At the stern of a small catamaran buoy a PVC pipe of 21.3 mm diameter runs across under the deck and touches it, and this part holds the pipe there. Taking the pipe's axis as datum, the deck's underside is 10.65 mm above it, and the 6.35 mm deck has two countersunk 6.6 mm holes, 16 mm either side of the axis, for M6 screws 45 mm long with washers and lock nuts up to 9.6 mm high in all; nothing may stand above the deck, because the electronics slide out over it. Handling can pull the pipe down with 60 N, and the pipe should not slip when the floats are pushed along it; 20 a year, wet and in sunlight.

The screws come from above, so the part is a block under the pipe that they draw up against the deck. At 20 a year I print it solid in PETG, with its floor on the bed and its mouth upward, which needs no supports. The screws then press the layers together.

The seat is half round at 21.3 mm with straight sides, so the pipe enters from above. That leaves it no play: where the print comes out tight the pipe won't drop in, and I file the straight sides until it does. The screws can't push it home from the mouth: the block then hangs over 10 mm below the deck, and with 6.35 mm of deck and 28 mm of block that leaves less than 1 mm of screw for washer and nut. The block's top stops 0.3 mm short of the pipe's top. Tightening squeezes the pipe by that much before the block seats on the deck, which limits the squeeze. Whether that grip resists a push along the pipe is to be tested.

The block is 50 mm long across the pipe and 24 mm wide, with 7 mm under the pipe. Deck, block, washer and nut add up to 44 mm at most, inside the 45 mm screw. The wall between seat and screw hole is thin, 2 mm, but the screw fills most of the hole behind it.

The part in build123d (millimetres):

```python
"""Pipe clamp. The pipe lies along x; two screws squeeze it against the deck until the block seats there."""

from build123d import *

PIPE_D = 21.3
M6_HOLE = 6.6
CLAMP_W, CLAMP_L, CLAMP_FLOOR, CLAMP_GAP, CLAMP_PITCH = 24, 50, 7, 0.3, 32  # the pipe is clamped from below, so that the electronics can slide out over the deck
EDGE = 0.5

top = PIPE_D / 2 - CLAMP_GAP
with BuildPart() as clamp:
    with BuildSketch(Plane.YZ) as section:
        with Locations((0, top)):
            Rectangle(CLAMP_L, top + PIPE_D / 2 + CLAMP_FLOOR, align=(Align.CENTER, Align.MAX))
        Circle(PIPE_D / 2, mode=Mode.SUBTRACT)
        Rectangle(PIPE_D, PIPE_D, align=(Align.CENTER, Align.MIN), mode=Mode.SUBTRACT)
        chamfer(section.vertices().group_by(Axis.Y)[-1], EDGE)
    extrude(amount=CLAMP_W / 2, both=True)
    with GridLocations(0, CLAMP_PITCH, 1, 2):
        Hole(M6_HOLE / 2)

result = clamp.part
```
